First link of a SCARA robot, from shoulder to elbow. Datum: shoulder axis x = 0, elbow axis x = 425, underside z = 0; mm.

- Shoulder gear enters from below: 110 diameter, face at z 37, twelve M4 threads on a 102 circle.
- Elbow gear enters from above: 90 diameter, face at z 25, twelve M3 threads on an 84 circle.
- Deck 2 below the underside; the housing's lowest screw heads at z 58 over the shoulder; outer arm at z 58 over the elbow.
- Elbow stop: steel block 14 x 28, long side along the arm, centred at x 352, foot at z 53, M5 screws 15 apart; 1 kN sideways.
- At the end of swing a rubber stop meets the flank, 50 from the centre line, at x 55 to 92, with 2.5 kN.
- A 1.9 plate closes the underside: M3 at x 97, 185, 274, 362, y ±40, and at x 474 on the centre line.
- Bending 110 N m; torque 178 N m at the shoulder, 73 N m at the elbow.
- 1,000 a year.

Bending and two bored gear seats settle this link. An A356 sand casting, open below over one core, gives a deep ribbed channel at low weight.

The arm is 56 mm high, which leaves 2 mm to the outer arm and to the housing's screw heads. The beam is 100 mm wide with 6 mm walls and 5 mm cross ribs. That section has about 340,000 mm⁴, and its lower edge lies 39 mm from the neutral axis, so 110 N m gives 13 MPa.

The shoulder gear sinks in completely, inside a barrel of 124 mm that leaves 7 mm of wall. The elbow barrel is 116 mm and leaves 13 mm. Screw heads are sunk on both faces, because neighbours pass within millimetres.

The stop block sits in a milled pocket 3 mm deep, whose walls take the side force instead of its screws. The underside has a 4 mm recess, so the closing plate and its screws stay clear of the deck.

The model, in CadQuery:

```python
"""Inner arm, in the robot's own axes: shoulder (J1) at x = y = 0, elbow (J2) at y = -425, underside at z = 213.

The brief's x is -y here, its y is x, and its z is counted from 213.
"""

import math
import cadquery as cq


def mirrored(points):
    """The points and their images across x = 0."""
    return [(side * x, y) for x, y in points for side in (1, -1)]


ARM1 = 425
ARM1_LOW, ARM1_TOP = 213, 269
CAST_DRAFT = math.tan(math.radians(1.1))
SHOULDER_R, ELBOW_R, BEAM_HALF = 62, 58, 50
SHOULDER_BLEND, ELBOW_BLEND = 70, 14
ARM_WALL, ARM_RIB, ARM_BAYS = 6, 5, (-97, -185, -274, -362)
ARM_POCKET = (38, -87, -65)  # half width, from, to; open below, its outer corners reach up to 7 past the deck's round front
BELLY_SUNK, BELLY_HALF, BELLY_ENDS = 4, 46.5, (-91, -ARM1 + 53)
PITCH = {3: 0.5, 5: 0.8}
CLEAR = {3: 3.4, 4: 4.5}
LEAD_IN = 0.5


class Gear:
    """A hat-type strain wave gear with its crossed roller bearing; lengths run from the circular spline's mounting face."""

    def __init__(self, outer_d, length, outer_circle):
        self.outer_d = outer_d
        self.length = length
        self.outer_circle = outer_circle


GEAR25 = Gear(110, 37, 102)
GEAR20 = Gear(90, 32, 84)
J1_GEAR_Z = 213
J2_GEAR_Z = 270
J1_SEAT, J2_SEAT = J1_GEAR_Z + GEAR25.length, J2_GEAR_Z - GEAR20.length
J2_STOP_R, STOP_BLOCK, STOP_CORNER, STOP_Z, STOP_SPAN, STOP_BOSS_Z = 73, (14, 28), 3.5, 266, 7.5, 249
BELLY_SCREWS = [*mirrored([(40, y) for y in ARM_BAYS]), (0, -ARM1 - 49)]


def rounded(points, radius):
    """A closed outline through the points, with every corner rounded."""
    outline = cq.Wire.makePolygon([cq.Vector(x, y, 0) for x, y in points], close=True)
    return outline.fillet2D(radius, outline.Vertices())


def drafted(plan, z0, z1, slope, inset=0.0):
    """A solid on plan(inset) at z0, whose walls lean in by slope on their way to z1."""
    wires = [plan(inset + slope * abs(z - z0)).moved(cq.Location(cq.Vector(0, 0, z))) for z in (z0, z1)]
    return cq.Workplane(obj=cq.Solid.makeLoft(wires, True))


def arm_plan(inset=0.0):
    """Two barrels, blended into the beam."""
    arcs, half = [], BEAM_HALF - inset
    for y, way, radius, blend in (
        (0, -1, SHOULDER_R - inset, SHOULDER_BLEND + inset),
        (-ARM1, 1, ELBOW_R - inset, ELBOW_BLEND + inset),
    ):
        centre = cq.Vector(0, y, 0)
        hub = cq.Vector(half + blend, y + way * math.sqrt((radius + blend) ** 2 - (half + blend) ** 2), 0)
        touch, flat = centre + (hub - centre) * (radius / (radius + blend)), cq.Vector(half, hub.y, 0)
        middle = hub + (touch + flat - hub * 2).normalized() * blend
        arcs.append([(p.x, p.y) for p in (touch, middle, flat)])
    (touch1, middle1, flat1), (touch2, middle2, flat2) = arcs

    def across(p):
        return (-p[0], p[1])

    return (
        cq.Workplane("XY")
        .moveTo(*touch1)
        .threePointArc(middle1, flat1)
        .lineTo(*flat2)
        .threePointArc(middle2, touch2)
        .threePointArc((0, -ARM1 - ELBOW_R + inset), across(touch2))
        .threePointArc(across(middle2), across(flat2))
        .lineTo(*across(flat1))
        .threePointArc(across(middle1), across(touch1))
        .threePointArc((0, SHOULDER_R - inset), touch1)
        .close()
        .val()
    )


def arm_pocket(plan):
    return drafted(plan, ARM1_LOW - 4, ARM1_TOP - ARM_WALL, 0.03, -0.5).faces(">Z").edges().fillet(3)


def arm_bay(y0, y1):
    """One of the pockets between the ribs, with a boss in each corner."""
    def plan(inset):
        half, near, far, boss = BEAM_HALF - ARM_WALL - inset, y0 - ARM_RIB / 2 - inset, y1 + ARM_RIB / 2 + inset, 9
        right = [(half - boss - 3, far), (half, far + boss + 3), (half, near - boss - 3), (half - boss - 3, near)]
        return rounded(right + [(-x, y) for x, y in right[::-1]], 4)

    return arm_pocket(plan)


def front_plan(inset):
    half, near, far = ARM_POCKET[0] - inset, ARM_POCKET[1] + inset, ARM_POCKET[2] - inset
    return rounded([(-half, near), (half, near), (half, far), (-half, far)], 8)


def well(mouth_r, floor_r, mouth, floor, radius, y=0):
    """A round cast hollow, with a rounded edge at its floor."""
    way = 1 if floor > mouth else -1
    cone = cq.Solid.makeCone(mouth_r, floor_r, abs(floor - mouth), cq.Vector(0, y, mouth), cq.Vector(0, 0, way))
    return cq.Workplane(obj=cone).faces(">Z" if way > 0 else "<Z").edges().fillet(radius)


def arm_room():
    """What the core leaves open under the inner arm: the bays, the room for the J1 gear, and the hollow under the J2 gear."""
    bore = GEAR25.outer_d / 2 - 2
    stop_boss = (
        cq.Workplane("XY", origin=(0, J2_STOP_R - ARM1, STOP_BOSS_Z))
        .center(0, -STOP_BLOCK[1] / 4)
        .rect(STOP_BLOCK[0] + 6, STOP_BLOCK[1] * 1.5)
        .extrude(ARM1_TOP - STOP_BOSS_Z)
        .edges("|Z")
        .fillet(5)
    )
    room = arm_bay(*ARM_BAYS[:2])
    for pair in zip(ARM_BAYS[1:], ARM_BAYS[2:]):
        room = room.union(arm_bay(*pair))
    return (
        room.cut(stop_boss)
        .union(arm_pocket(front_plan))
        .union(well(bore, bore - 1, ARM1_LOW - 4, J1_SEAT - 2, 3))
        .union(well(42, 41.5, J1_SEAT - 2, 258, 3))
        .union(well(35, 34, ARM1_LOW - 4, J2_SEAT - 8, 4, y=-ARM1))
    )


def arm_casting():
    """The inner arm before its seats are bored."""
    bore = GEAR20.outer_d / 2 - 2
    return (
        drafted(arm_plan, ARM1_LOW, ARM1_TOP, CAST_DRAFT, -0.5)
        .faces(">Z")
        .edges()
        .fillet(1)
        .cut(arm_room())
        .cut(well(bore, bore - 1, ARM1_TOP + 1, J2_SEAT + 2, 3, y=-ARM1))
    )


def belly():
    r = BELLY_ENDS[1] + ARM1
    y = -ARM1 + math.sqrt(r * r - BELLY_HALF * BELLY_HALF)
    return (
        cq.Workplane("XY", origin=(0, 0, ARM1_LOW - 1))
        .moveTo(-BELLY_HALF, BELLY_ENDS[0])
        .lineTo(BELLY_HALF, BELLY_ENDS[0])
        .lineTo(BELLY_HALF, y)
        .threePointArc((0, -ARM1 - r), (-BELLY_HALF, y))
        .close()
        .extrude(BELLY_SUNK + 1)
        .edges("|Z and >Y")
        .fillet(8)
    )


def seat(d, mouth, floor, y=0):
    """A bored seat with a lead-in at its mouth."""
    way = math.copysign(LEAD_IN, floor - mouth)
    return (
        cq.Workplane("XZ", origin=(0, y, 0))
        .polyline([(0, mouth), (d / 2 + LEAD_IN, mouth), (d / 2, mouth + way), (d / 2, floor), (0, floor)])
        .close()
        .revolve(360, (0, 0), (0, 1))
    )


def tapped(at, way, face, m, depth):
    """Blind tapped holes in a face that looks up (way 1) or down (way -1); each ends in the drill's point."""
    drill, end = m - PITCH[m], depth + 3 * PITCH[m]
    corners = [(0, 0), (m / 2, 0), (m / 2, depth), (drill / 2, depth), (drill / 2, end), (0, end + drill * 0.3)]
    tool = (
        cq.Workplane("XZ")
        .polyline([(r, -way * z) for r, z in corners])
        .close()
        .revolve(360, (0, 0), (0, 1))
        .val()
    )
    return cq.Workplane("XY", origin=(0, 0, face)).pushPoints(at).eachpoint(lambda place: tool.moved(place), True)


stop = (
    cq.Workplane("XY", origin=(0, J2_STOP_R - ARM1, STOP_Z))
    .rect(*STOP_BLOCK)
    .extrude(ARM1_TOP + 1 - STOP_Z)
    .edges("|Z")
    .fillet(STOP_CORNER)
)

arm = (
    arm_casting()
    .cut(seat(GEAR25.outer_d, ARM1_LOW, J1_SEAT))
    .cut(seat(GEAR20.outer_d, ARM1_TOP, J2_SEAT, y=-ARM1))
    .cut(belly())
    .cut(stop)
)

# shoulder
arm = (
    arm.copyWorkplane(cq.Workplane("XY", origin=(0, 0, ARM1_TOP)))
    .polarArray(GEAR25.outer_circle / 2, 0, 360, 12)
    .cboreHole(CLEAR[4], 7.5, 4.5, ARM1_TOP - J1_SEAT + 1)
)

# elbow
underside = cq.Plane(origin=(0, -ARM1, ARM1_LOW + BELLY_SUNK), xDir=(1, 0, 0), normal=(0, 0, -1))
arm = (
    arm.copyWorkplane(cq.Workplane(underside))
    .polarArray(GEAR20.outer_circle / 2, 0, 360, 12)
    .cboreHole(CLEAR[3], 6, 10, J2_SEAT - ARM1_LOW - BELLY_SUNK + 1)
)

# belly and stop
arm = arm.cut(tapped(BELLY_SCREWS, -1, ARM1_LOW + BELLY_SUNK, 3, 6)).cut(
    tapped([(0, J2_STOP_R - ARM1 + way * STOP_SPAN) for way in (1, -1)], 1, STOP_Z, 5, 11)
)

result = arm
```
